The front ball bearing of a servo motor, 52 mm outside and 15 wide, sits in an aluminium flange that reaches about 124 °C. Its outer ring must stay located there; design what goes between the two.

The bearing needs an H7 bore, 52.000 to 52.030 mm, true to the flange's pilot. It stops on a shoulder in the flange, and the hub's face is 14.8 mm from that shoulder. A plate screwed over the hub must press on the bearing's ring and on nothing else. The flange's seat will be bored to suit you, but its hub is 66 mm across, so stay under 60. The belt's pull gives 512 N across the bearing. We build 1,200 motors a year.

Aluminium outgrows the steel bearing by about 52 × 11.5e-6 × 104 K = 0.06 mm, more than any sensible bearing fit. A steel sleeve grows with the bearing and moves the problem to a joint that can be pressed hard.

I turn it from S355 tube. The outside is 58.1 mm for a 58 mm seat. With js7 on the sleeve and JS6 in the flange it goes in 0.076 to 0.124 mm tight. Heat takes nearly 0.07 mm, so the slackest pair still just grips. The wall is 3 mm and leaves 4 mm of aluminium around it.

Pressing squeezes the bore and may tilt it, so the final 52.015 mm is bored with the sleeve in the flange, clocked from the pilot. The length is 14.8 mm, level with the hub, and the bearing stands 0.2 mm proud for the plate. All edges have a 0.5 mm lead-in.

The part in FreeCAD (millimetres):

```python
"""Front sleeve. z = 0 is its end at the hub's face, z = 14.8 its end on the flange's shoulder.

The places named _X count from the flange's mounting face, positive out of the motor.
"""

import FreeCAD as App
import Part
from FreeCAD import Vector

LEAD = 0.5  # lead-in of bores, seats and spigots
FRONT_BEARING = (25, 52, 15, 33.6)  # 6205: bore, outside, width, inner ring
FRONT_BEARING_X = -7
SHOULDER_X = FRONT_BEARING_X - FRONT_BEARING[2]  # the shaft's shoulder, at the bearing's other face; the flange's is at FRONT_BEARING_X
NIP = 0.2  # by which the bearing stands proud of hub and sleeve, so that the plate clamps it
HUB_X = SHOULDER_X + NIP
FRONT_SLEEVE_D = 58
SLEEVE_PRESS = 0.1  # still tight in the hot aluminium
FRONT_SEAT = FRONT_BEARING[1] + 0.015


def section(*points):
    """The half section (r, z) of a round piece."""
    corners = [Vector(r, 0, z) for r, z in points]
    return Part.Face(Part.makePolygon(corners + corners[:1]))


def ring(bore, outside, length, lead=LEAD):
    """The half section of a ring from z = 0 up, with its four edges broken."""
    i, o = bore / 2, outside / 2
    return section((i + lead, 0), (o - lead, 0), (o, lead), (o, length - lead), (o - lead, length), (i + lead, length), (i, length - lead), (i, lead))


sleeve = ring(FRONT_SEAT, FRONT_SLEEVE_D + SLEEVE_PRESS, FRONT_BEARING_X - HUB_X).revolve(Vector(0, 0, 0), Vector(0, 0, 1), 360)

result = sleeve
Part.show(result)
```
